Please design the surface that the finger turns on our binocular's focus wheel. It has to work with wet or gloved fingers, and bear sun and sunscreen from -10 to 50 °C.

Distances are in mm, forward from the rear face of the wheel's plastic core. The core is 26.8 across at that face, 28.0 at 0.6, and widens evenly to 28.4 at 22. A metal ring, 32 across, sits on it from 20.4. A disc, 24.5 across and 0.8 thick, is glued to the rear face, and its edge should be protected. The wheel turns in a 32.8 mm hollow in the armour. Users may force it against its stop with 0.6 N m. We make 50,000 a year.

A moulded sleeve of chloroprene rubber gives grip when wet and bears sun, ozone and grease. It is compression moulded over a plain core pin, which the taper of the wheel's core allows, and glued on. At 0.6 N m the bond carries about 43 N over some 1,700 mm², so it needs no keys.

The outside grows from 30.4 mm at the rear to a 31.6 mm band beside the metal ring, 0.6 mm clear of the armour. Twelve shallow flutes give the finger an edge to push. They stop short of the band and leave at least 0.8 mm of rubber over the core.

At the rear a 1 mm lip turns in to 24.9 mm. It stands 0.2 mm beyond the disc and guards its edge. The outer corner is rounded by 2 mm.

The model, in OpenSCAD:

```openscad
// Wheel grip. Stations run forward along Y, the wheel's axis; the rear face of the wheel's core is at 28.

$fn = 96;

WHEEL_D = 31.6;
WHEEL_REAR = 27;
WHEEL_FLUTES = 12;
TRIM_REAR = 48.4;
DISC_D = 24.5;
CORE_REAR = 28;
CORE_D = 28.4;

band = TRIM_REAR - 3;
rear_d = WHEEL_D - 1.2;
band_d = WHEEL_D - 0.4;
rear_fillet = 2;
eps = 0.01;

// The solid that an outline of [diameter, station], filled to the axis, sweeps about a line along Y at x.
module filled(outline, x = 0) {
    points = concat(
        [[0, outline[0][1]]],
        [for (p = outline) [p[0] / 2, p[1]]],
        [[0, outline[len(outline) - 1][1]]]
    );
    translate([x, 0, 0])
        rotate([-90, 0, 0])
            rotate_extrude()
                polygon(points);
}

// The rear edge's fillet, tangent to the rear face and to the leaning side.
lean = atan((band_d - rear_d) / 2 / (band - WHEEL_REAR));
fillet_x = rear_d / 2 - rear_fillet * (1 - sin(lean)) / cos(lean);
fillet_steps = 24;
rear_edge = [
    for (i = [0 : fillet_steps])
        let (a = -90 + i * (90 - lean) / fillet_steps)
            [2 * (fillet_x + rear_fillet * cos(a)), WHEEL_REAR + rear_fillet * (1 + sin(a))]
];

module grip() {
    filled(concat(rear_edge, [[band_d, band], [WHEEL_D, band + 0.3], [WHEEL_D, TRIM_REAR]]));
}

module flute() {
    filled([[10, WHEEL_REAR], [10.1, band - 1.4], [8.6, band - 0.4]], x = WHEEL_D / 2 + 4.2);
}

module core() {
    filled([
        [DISC_D + 0.4, WHEEL_REAR - eps],
        [DISC_D + 0.4, CORE_REAR],
        [CORE_D - 1.6, CORE_REAR],
        [CORE_D - 0.4, CORE_REAR + 0.6],
        [CORE_D, TRIM_REAR],
        [CORE_D, TRIM_REAR + eps]
    ]);
}

difference() {
    grip();
    for (k = [0 : WHEEL_FLUTES - 1])
        rotate([0, k * 360 / WHEEL_FLUTES, 0])
            flute();
    core();
}
```
